- An underwater arm screws into a bracket on its vehicle. This part takes the play out of that thread once the arm's angle has been set.
- Datum: the shoulder of the arm's rear cap, 39 mm across. An M32 × 1 stub stands out from it; its thread starts 1.8 mm from the shoulder.
- The bracket sits on the same stub. Its face, also 39 mm across, ends up 11.5 to 12.5 mm from the shoulder.
- While the bracket is being set, the part must rest against the shoulder, out of the way.
- It is then tightened against the bracket to 18 N m, with a two-pin spanner from the side.
- Both neighbours are anodised aluminium, in sea water.
- 300 a year.

This is a jam nut. I turn it from 6061-T6 bar and anodise it, so the sea meets the same metal on all three pieces. Its length is 11.5 mm, the least gap, so it has room at every setting, and has 9.7 mm of thread engaged when it rests on the shoulder. Tightened against the bracket, it leaves up to 1 mm of the seam open at the shoulder. At a friction of 0.15, 18 N m gives about 3.3 kN of clamping.

The outside is 39 mm, flush with its neighbours, which leaves 3.5 mm of wall outside the thread. Two opposite holes, 2.5 mm across and 2 mm deep, take the spanner and leave 1.5 mm under them. Each pin pushes with 18 / (2 × 0.0185) = 486 N, or 97 MPa on the hole's side. The 0.3 mm chamfers break the outer edges and lead the thread in.

The part in OpenSCAD (millimetres):

```openscad
// Lock ring.

$fn = 96;

BODY_D = 39;
BODY_R = BODY_D / 2;
MOUNT_THREAD = 32;
LOCK_RING_H = 11.5;
LOCK_HOLE = [2.5, 2];  // diameter, depth
CHAMFER = 0.3;
eps = 0.01;

// A ring about z, with all four edges chamfered.
module chamfered_ring(outer_d, inner_d, h, c) {
    ro = outer_d / 2;
    ri = inner_d / 2;
    rotate_extrude($fn = 192)
        polygon([
            [ri + c, 0], [ro - c, 0],
            [ro, c], [ro, h - c],
            [ro - c, h], [ri + c, h],
            [ri, h - c], [ri, c]
        ]);
}

// A blind hole's cutter, down from z = 0.
module bore(d, depth) {
    translate([0, 0, -depth])
        cylinder(d = d, h = depth + eps);
}

difference() {
    chamfered_ring(BODY_D, MOUNT_THREAD, LOCK_RING_H, CHAMFER);

    // for a pin spanner
    for (a = [0, 180])
        rotate([0, 0, a])
            translate([BODY_R, 0, LOCK_RING_H / 2])
                rotate([0, 90, 0])
                    bore(LOCK_HOLE[0], LOCK_HOLE[1]);
}
```
